This is the pressure body of an on/off valve for water at 4140 bar. Heights are from its underside, which rests on a clamp.
- From below: a tube with an M14 x 1.5 thread, its end at 12 mm, pressing up a seat 8 mm across and 5 mm high.
- From the side, at 23 mm: a 1/4 in coned tube with a 9/16-18 gland.
- From above: a 1.63 mm needle, a seal 7 mm across from 29 to 34 mm, and over it a 7 mm bearing whose flange rests at 47 mm. A groove round the bearing at 35.5 mm, with a cross hole to the needle, collects what passes the seal.
- An air cylinder with an M22 x 1.5 female thread clamps that flange. Its lower end is at 37 mm.

The seal pushes up with 15 kN. A leaking joint must show itself without building up pressure. Output is 60 a year.

I start from a 36 mm square of 17-4PH, aged to H1025, with a yield near 1000 N/mm². The square gives the gland a flat face and the spanner a hold. The neck for the air cylinder and the stepped bore are turned on one axis, so that needle and seat line up.

The water space is kept small: a 4 mm bore, met by a 2.1 mm inlet. The gland's pocket leaves 5 mm of wall beside the bore, where the hoop stress is 414 x (3.5² + 1) / (3.5² - 1) = 490 N/mm². The crossing of the two bores roughly triples that, to 1470 N/mm². This is well over yield, and the edge is drawn sharp: it yields at the first pressure, and cracks can start there. Before use the edge must be rounded to 0.5 mm and the body autofrettaged, and its life must be proved by pressure cycling. The neck sees only 15 kN on 257 mm² beside its weep hole, or 58 N/mm².

Three 1.5 mm weep holes lead out from the seat's joint, the needle's seal and the inlet's cone. A leak drips there and doesn't load the threads.

The part in CadQuery (millimetres):

```python
"""Valve body; its underside is at z = 197. The tube from below presses the seat up into it; seal and bearing go in from above. Each joint has a weep hole."""

import math
import cadquery as cq

CONE, RELIEF = math.tan(math.radians(30)), 3  # sealing cones are 60 degrees; the groove at the end of a thread of pitch 1.5
STEM_D = 14
STEM_TOP = 209
VALVE_W, VALVE_Z0, VALVE_SHOULDER, VALVE_Z1, VALVE_BORE, NECK_D, PORT_Z, WEEP_D = 36, 197, 231, 244, 4, 22, 220, 1.5
SEAT_D = 8
SEAT_H = 5
SEAL_D = 7
SEAL_Z = 226
HP_D, HP_BORE, HP_GLAND, HP_GLAND_PITCH, HP_GLAND_L, HP_PORT, HP_SEAT = 6.35, 2.1, 14.29, 1.411, 8.5, 11, 4.8  # 1/4 in tube, gland 9/16-18

SEAT_TOP = STEM_TOP + SEAT_H
WEEP_Z = VALVE_SHOULDER + RELIEF / 2
VALVE_WEEPS = [(VALVE_W / 2, (0, VALVE_W / 2, STEM_TOP - 1)), (NECK_D / 2, (0, NECK_D / 2, WEEP_Z)),
               ((VALVE_W - HP_D) / 2, (HP_PORT - 1.25 - VALVE_W / 2, VALVE_W / 2, PORT_Z))]  # seat, needle seal, and the inlet's cone; all open toward +y


def turned(profile):
    """Revolves (radius, height) about the z axis."""
    return cq.Workplane("XZ").polyline(profile).close().revolve(360, (0, 0), (0, 1))


def pressure_port(spot):
    """The thread for a gland, and the 60 degree seat for the tube's cone."""
    thread, core, end = HP_GLAND / 2, round(HP_GLAND - HP_GLAND_PITCH, 1) / 2, HP_PORT + (HP_SEAT - HP_BORE) / 2 / CONE
    return (
        cq.Workplane("XY", origin=spot)
        .polyline([(0, 0), (0, thread), (HP_GLAND_L, thread), (HP_GLAND_L, core), (HP_PORT, core),
                   (HP_PORT, HP_SEAT / 2), (end, HP_BORE / 2), (end, 0)])
        .close()
        .revolve(360, (0, 0), (1, 0))
    )


half, neck = VALVE_W / 2, NECK_D / 2
body = (
    cq.Workplane("XY", origin=(0, 0, VALVE_Z0))
    .rect(VALVE_W, VALVE_W)
    .extrude(VALVE_SHOULDER - VALVE_Z0)
    .edges("|Z")
    .fillet(4)
)

# neck, with the thread relief at its foot
relief = (NECK_D - 2.3) / 2
body = body.union(turned([
    (0, VALVE_SHOULDER), (relief, VALVE_SHOULDER), (relief, VALVE_SHOULDER + RELIEF), (neck, VALVE_SHOULDER + RELIEF),
    (neck, VALVE_Z1 - 1.2), (neck - 1.2, VALVE_Z1), (0, VALVE_Z1),
]))

# stem thread and its relief, seat, bore and seal
stem_relief = (STEM_D + 0.5) / 2
body = body.cut(turned([
    (0, VALVE_Z0), (STEM_D / 2, VALVE_Z0), (STEM_D / 2, STEM_TOP + 1 - RELIEF), (stem_relief, STEM_TOP + 1 - RELIEF),
    (stem_relief, STEM_TOP + 1), (SEAT_D / 2, STEM_TOP + 1), (SEAT_D / 2, SEAT_TOP), (VALVE_BORE / 2, SEAT_TOP),
    (VALVE_BORE / 2, SEAL_Z), (SEAL_D / 2, SEAL_Z), (SEAL_D / 2, VALVE_Z1 - 1.2), (SEAL_D / 2 + 0.4, VALVE_Z1), (0, VALVE_Z1),
]))

# inlet
body = body.cut(pressure_port((-half, 0, PORT_Z)))
body = body.cut(cq.Workplane("YZ", origin=(-half, 0, PORT_Z)).circle(HP_BORE / 2).extrude(half))

for depth, spot in VALVE_WEEPS:
    body = body.cut(cq.Workplane("XZ", origin=spot).circle(WEEP_D / 2).extrude(depth))

result = body
```
